After the camera has been locked in its gimbal, a small slider on the rail above it trims what is left of the side-to-side balance. The rail is a round tube of 12 mm diameter, free over 168 mm between its end clamps. The slider must move along it by hand and lock anywhere with a bought wing lever, which weighs 5 g and has an M4 stud 10 mm long. From one end of the rail to the other, slider and lever together should shift the balance by at least 0.02 N m. No other load acts on it except bounces of 2 g. It is used outdoors, with gloves on at times, and 60 are made a year.

Here the weight is the function, so a plain solid block serves better than a slim ring. It is milled from 6061 and 30 mm long, which keeps it from tilting and jamming on the rail. The bore of 12.05 mm slides freely.

The block holds about 5.7 cm³, or 15.4 g, and with the lever 20.4 g. It can travel 168 - 30 = 138 mm, so the shift is 0.0204 x 9.81 x 0.138 = 0.028 N m, above the 0.02 asked for.

On three sides the wall is about 2 mm. On the fourth it is 7 mm, because the M4 thread goes through there into the bore. The 10 mm stud then reaches the rail with 3 mm to spare under the lever, and its tip does the locking. The side away from the lever is rounded to follow the tube, so no sharp corner faces a glove there.

The part in build123d (millimetres):

```python
"""Shoe clamp. Slides on the top tube, along its z."""

import math
from build123d import *

CROSS_TUBE = (12, 1.5)
GLUE = 0.05
PITCH = {2: 0.4, 2.5: 0.45, 3: 0.5, 4: 0.7, 5: 0.8, 6: 1, 8: 1.25}
LEAD_IN = 0.4
DOWN = (0, 0, -1)
MINUS_X = (-1, 0, 0)
CUT = Mode.SUBTRACT
HANGING = (Align.CENTER, Align.CENTER, Align.MAX)
HOLE_TABLE = []  # for the machinist: kind, spots, way, size and depth of each hole


def outline(points):
    """A face from its corners, (x, y) or (x, y, radius)."""
    corners = []
    for before, point, after in zip(points[-1:] + points[:-1], points, points[1:] + points[:1]):
        p = Vector(*point[:2])
        a, b = (Vector(*before[:2]) - p).normalized(), (Vector(*after[:2]) - p).normalized()
        half, r = math.radians(a.get_angle(b)) / 2, point[2] if len(point) > 2 else 0
        corners.append((p + a * (r / math.tan(half)), p + (a + b).normalized() * (r / math.sin(half) - r), p + b * (r / math.tan(half))) if r else (p,))
    edges = []
    for corner, after in zip(corners, corners[1:] + corners[:1]):
        if len(corner) == 3:
            edges.append(Edge.make_three_point_arc(*corner))
        if (after[0] - corner[-1]).length > 1e-6:
            edges.append(Edge.make_line(corner[-1], after[0]))
    face = Face(Wire(edges))
    return face if face.normal_at().Z > 0 else -face


def about(size, middle=0):
    return middle - size / 2, middle + size / 2


def slab(face, span, plane=Plane.XY, mode=Mode.ADD):
    """Extrudes a face between two heights over a plane. Plane.YZ runs along x, Plane.ZX along y."""
    extrude(plane.offset(span[0]) * face, amount=span[1] - span[0], dir=plane.z_dir, mode=mode)


def mouths(spots, way):
    return Locations(*(Plane(spot, z_dir=-Vector(way)).location for spot in spots))


def hole(kind, spots, way, size, depth, d, mouth=0):
    """Cuts holes of diameter d, with a 90 degree mouth if given, and enters them in the hole table."""
    HOLE_TABLE.append((kind, spots, way, size, depth))
    with mouths(spots, way):
        Cylinder(d / 2, depth, align=HANGING, mode=CUT)
        if mouth:
            Cone(d / 2, mouth / 2, (mouth - d) / 2, align=HANGING, mode=CUT)
        if kind == "tap":
            Cylinder(tap_drill(size) / 2, depth + 2 * PITCH[size], align=HANGING, mode=CUT)


def tap_drill(m):
    return round((m - PITCH[m]) * 20) / 20


def seat(spots, way, d, depth):
    """A reamed or bored hole with its lead-in."""
    hole("seat", spots, way, d, depth, d, d + 2 * LEAD_IN)


def tap_through(spots, way, m, depth):
    hole("tap through", spots, way, m, depth, m)


with BuildPart() as clamp:
    slab(outline([(-8, -8, 7.9), (13, -8, 2), (13, 8, 2), (-8, 8, 7.9)]), about(30))
    seat([(0, 0, 15)], DOWN, CROSS_TUBE[0] + GLUE, 30)
    tap_through([(13, 0, 0)], MINUS_X, 4, 8)

result = clamp.part
```
